Design the conductor that brings 54 V from a server's power board down to its card drawer. Each carries 150 A continuously and may lose at most 50 mV. There are two, 28 mm apart between centres, so 8,000 a year.

Distances are back from the rack flange and up from the chassis underside, on the bar's own centreline:
- Drawer clip: slides on from the front over a 3 mm blade; its slot runs from 187 to 200 back, is 17.6 wide, and starts 21.2 up
- Insulator: M5 thread, 209 back, top face 21.2 up
- Heat sinks: tops 163.4 up, from about 350 to 720 back
- Deck: steel, underside 175.8 up; a plastic guide in its opening has a slot for each bar, 18 wide and 4 deep, centred 613 back
- Power terminal: M5 thread, 248 up, front face 614.6 back

Air around it may be warm, and other metal is close.

The route decides the shape: the bar must pass through the 12.4 mm between heat sinks and deck, so it lies flat there. I punch it from 3.04 mm copper, 17 mm wide, and make three flatwise bends.

The section is 51.7 mm², so 150 A gives 2.9 A/mm². Over about 625 mm the resistance at 20 °C is 0.21 mΩ: 32 mV and under 5 W. At 100 °C the loss would be about 42 mV, still within the limit. Beside the 5.5 mm hole in the foot, 35 mm² remain and the density rises to 4.3 A/mm² over a few millimetres. I accept that, with copper on both sides to carry the heat away.

The foot serves twice. Its front 12 mm is the blade in the clip, and its hole takes the screw into the insulator, which bears the clip's push.

The level run has about 4.5 mm of air above and below. Contacts are tinned; between them a 0.12 mm powder coat insulates the bar, which still passes the guide's slot.

The model, in CadQuery:

```python
"""Busbar. Its foot is the blade that the drawer's clip slides on"""

import cadquery as cq
from cadquery.selectors import NearestToPointSelector as Near

T = 1.21
BOARD = 2.4
BAR_W = 17
BAR_T = 3.04
BAR_FOOT_Y = 209
BAR_Z = 171
BAR_TOP = 248
TERMINAL_H = 8
INSULATOR_H = 20
CLIP_Y = 180
BLADE_Z = T + INSULATOR_H
POWER_Y = 625
BAR_Y = POWER_Y - BOARD - TERMINAL_H

low, turn = BLADE_Z, BAR_FOOT_Y + 14

# The strip with square corners, as (y, z)
bar = (
    cq.Workplane("YZ")
    .polyline([
        (CLIP_Y + 8, low),
        (turn, low),
        (turn, BAR_Z - BAR_T),
        (BAR_Y, BAR_Z - BAR_T),
        (BAR_Y, BAR_TOP + 8),
        (BAR_Y - BAR_T, BAR_TOP + 8),
        (BAR_Y - BAR_T, BAR_Z),
        (turn - BAR_T, BAR_Z),
        (turn - BAR_T, low + BAR_T),
        (CLIP_Y + 8, low + BAR_T),
    ])
    .close()
    .extrude(BAR_W / 2, both=True)
)

# Outsides of the bends, then their insides
bar = bar.edges(
    Near((0, turn, low)) + Near((0, turn - BAR_T, BAR_Z)) + Near((0, BAR_Y, BAR_Z - BAR_T))
).fillet(2 * BAR_T)
bar = bar.edges(
    Near((0, turn - BAR_T, low + BAR_T)) + Near((0, turn, BAR_Z - BAR_T)) + Near((0, BAR_Y - BAR_T, BAR_Z))
).fillet(BAR_T)

# Screw holes in the foot and at the terminal
foot_hole = cq.Workplane("XY", origin=(0, BAR_FOOT_Y, low)).circle(5.5 / 2).extrude(BAR_T)
terminal_hole = cq.Workplane("XZ", origin=(0, BAR_Y, BAR_TOP)).circle(5.5 / 2).extrude(BAR_T)

result = bar.cut(foot_hole).cut(terminal_hole)
```
